Design the top of an outrunner motor's rotor. It joins shaft, magnet ring and propeller, and the windings below it need cooling air.

Heights are from the motor's mounting face:
- Shaft: a 5.03 mm seat from 15.4 to 17.7 mm, above a 7.5 mm flange whose top is at 15.4 mm.
- Magnet ring: steel, 27.9 mm outside, 25.8 mm bore, top face at 15.4 mm, 11 g. It must run true. The magnets in its bore reach up to 13.5 mm, and in to a radius of 11.2 mm.
- Propeller: plastic hub, 13.6 mm across, underside at 18 mm. A nut clamps it down, and it must not slip.
- Coils reach up to 14.8 mm, out to a radius of 10 mm.

Peak torque is 0.19 N m and thrust 14 N. The rotor turns at about 30,000 rpm, 49,400 without a propeller on a full pack. Four per craft, 12,000 a year.

At 49,400 rpm everything has to be concentric, so the cap is turned from 7075-T6, and the windows and teeth are milled afterwards.

The 5.0 mm bore presses on the 5.03 mm shaft seat. A thin spigot, 25.85 mm across and 1.8 mm long, presses into the magnet ring and centres it, while the rim rests on the ring's top face. The spigot ends 0.1 mm above the magnets.

The disc falls from 2.6 mm thick at the hub to 1 mm at the rim, where less is needed. Six windows let air through to the coils and leave spokes 2 mm wide. Peak torque puts 3.4 N across each spoke, about 13 MPa in bending at its thin end, so there is plenty left for knocks. Window corners have a 1.3 mm radius for the cutter.

The 12 mm seat has 24 V-grooves, 0.4 mm deep. The teeth between them bite into the plastic hub. The grooves have their full depth from 3.3 mm radius, and their ends run out at 2.9 mm; at full width further in, they would soon run into each other.

The model, in CadQuery:

```python
"""Bell cap."""

import math
import cadquery as cq

NOOK_R = 1.3  # window corners as the milling cutter leaves them
BELL_D = 27.9
RING_BORE = 25.8
RING_TOP = 15.4
SPIGOT_Z, SPIGOT_BORE, CAP_UNDER, RIM_TOP, SEAT_Z, SEAT_D = 13.6, 24, 15.4, 16.4, 18, 12
SPIGOT_PRESS = 0.05
GRIP_TEETH, GRIP_DEPTH, GRIP_FROM = 24, 0.4, 3.3  # V-grooves leave teeth on the seat that bite into the propeller's hub
SPOKES, SPOKE_W, WINDOW_R = 6, 2, (6.6, 11.9)
SHAFT_D = 5


def turned(profile):
    """A half section (r, z), revolved about Z."""
    return cq.Workplane("XZ").polyline(profile).close().revolve(360, (0, 0, 0), (0, 1, 0))


def bell_window():
    inner, outer = WINDOW_R

    def corner(r, side):
        angle = side * (math.pi / SPOKES - math.asin(SPOKE_W / 2 / r))
        return r * math.cos(angle), r * math.sin(angle)

    return (
        cq.Workplane("XY")
        .moveTo(*corner(inner, -1))
        .lineTo(*corner(outer, -1))
        .threePointArc((outer, 0), corner(outer, 1))
        .lineTo(*corner(inner, 1))
        .threePointArc((inner, 0), corner(inner, -1))
        .close()
        .extrude(2 * SEAT_Z)
        .edges("|Z")
        .fillet(NOOK_R)
    )


spigot = (RING_BORE + SPIGOT_PRESS) / 2
opening = bell_window()

groove = (
    cq.Workplane("YZ", origin=(GRIP_FROM, 0, SEAT_Z))
    .polyline([(0, -GRIP_DEPTH), (GRIP_DEPTH, 0), (-GRIP_DEPTH, 0)])
    .close()
    .extrude(SEAT_D / 2 - GRIP_FROM)
)
for x in (GRIP_FROM, SEAT_D / 2):
    tip = cq.Vector(x, 0, SEAT_Z - GRIP_DEPTH)
    groove = groove.union(cq.Workplane(obj=cq.Solid.makeCone(0, GRIP_DEPTH, GRIP_DEPTH, tip, cq.Vector(0, 0, 1))))

cap = turned([
    (SHAFT_D / 2, CAP_UNDER), (SPIGOT_BORE / 2, CAP_UNDER), (SPIGOT_BORE / 2, SPIGOT_Z), (spigot, SPIGOT_Z), (spigot, RING_TOP), (BELL_D / 2, RING_TOP),
    (BELL_D / 2, RIM_TOP - 0.4), (BELL_D / 2 - 0.4, RIM_TOP), (WINDOW_R[1] + 0.3, RIM_TOP), (SEAT_D / 2, SEAT_Z), (SHAFT_D / 2, SEAT_Z),
])
for k in range(SPOKES):
    cap = cap.cut(opening.rotate((0, 0, 0), (0, 0, 1), k * 360 / SPOKES))
for k in range(GRIP_TEETH):
    cap = cap.cut(groove.rotate((0, 0, 0), (0, 0, 1), k * 360 / GRIP_TEETH))

result = cap
```
